Each end of the rover has a light bar: a clear tube with an LED stick inside. Design the cap that closes the tube's ends. People nearby should see from it how wide the bar is, so it has to glow yellow over at least 55 mm.

Measured from the tube's end face, the LED stick stands out by 25 mm. It is 17.8 mm in diameter and has to be held in the middle. The tube is of polycarbonate, 28 mm outside and 24 mm inside. Apart from its own weight and the odd knock from a branch, the cap carries nothing. Rain must stay out for years, and the joint need not open again. A rover has four caps, so the yearly need is eight.

Eight caps a year are turned from yellow acrylic rod: the colour is in the material. After turning, the outside is sanded evenly matt and not polished, so that light can leave through it.

The stick reaches 25 mm past the tube, so an 18 mm bore goes 26 mm deep into the cap, measured from the shoulder, and holds the stick central with 0.2 mm of play. The extra 1 mm is room endways: in a bore of just 25 mm, a stick that is 0.5 mm too long would keep the cap's shoulder 0.5 mm off the tube. The stick is glued into one of its two caps, so that it can't slide. The cap is 68 mm long. Its last 42 mm are then solid and carry the light on to the tip. Light that enters through the bore's flat end runs within 42° of the axis, so it meets the side at 48° or more from square, and a polished side would throw it back. The cap would then glow over little more than the 25 mm round the stick, and at its tip. A matt side scatters the light out on its way, which makes the whole length show yellow. How bright the solid part is must be seen on the first cap, lit in the dark.

A spigot 10 mm long and 23.6 mm in diameter enters the tube and leaves 0.2 mm all round for glue. That seals the joint. The spigot's wall is still 2.8 mm thick around the bore. Outside, the cap is 34 mm in diameter, so its shoulder covers the tube's cut end and stands 3 mm proud of it. A 4 mm chamfer takes the sharp edge off the tip.

The model, in build123d:

```python
"""Lamp cap."""

from functools import cache
from build123d import *

Z = Vector(0, 0, 1)
UP = (Align.CENTER, Align.CENTER, Align.MIN)
TUBE_PLAY = 0.4  # of what goes into a tube's raw bore
PIPE_D = 28
LAMP_WALL = 2
LAMP_CAP_D, LAMP_CAP_L, LAMP_SPIGOT_L, LAMP_STICK_D, LAMP_STICK_IN = 34, 68, 10, 18, 25
LAMP_STICK_ROOM = 1  # endways, so that a long stick can't keep the shoulder off the tube


def facing(point, way, x=None):
    """A place at point whose z axis is way."""
    return Plane(origin=point, z_dir=way, x_dir=x).location


def drill(d, depth, way, *points):
    """Holes in the piece that is being built, from the points along way."""
    with Locations(*[facing(p, way) for p in points]):
        Cylinder(d / 2, depth, align=UP, mode=Mode.SUBTRACT)


def half_section(*points):
    """The outline (radius, z) of a round piece."""
    with BuildSketch(Plane.XZ) as outline:
        with BuildLine():
            Polyline(*points, close=True)
        make_face()
    return outline.sketch


CAP_R = (PIPE_D - TUBE_PLAY) / 2 - LAMP_WALL
CAP_OUTSIDE = [(CAP_R - 0.5, -LAMP_SPIGOT_L), (CAP_R, 0.5 - LAMP_SPIGOT_L), (CAP_R, 0), (LAMP_CAP_D / 2, 0), (LAMP_CAP_D / 2, LAMP_CAP_L - 4), (LAMP_CAP_D / 2 - 4, LAMP_CAP_L)]


@cache
def make_lamp_cap():
    with BuildPart() as cap:
        revolve(half_section((0, -LAMP_SPIGOT_L), *CAP_OUTSIDE, (0, LAMP_CAP_L)), Axis.Z)
        drill(LAMP_STICK_D, LAMP_SPIGOT_L + LAMP_STICK_IN + LAMP_STICK_ROOM, Z, -Z * LAMP_SPIGOT_L)
    return cap.part


result = make_lamp_cap()
```
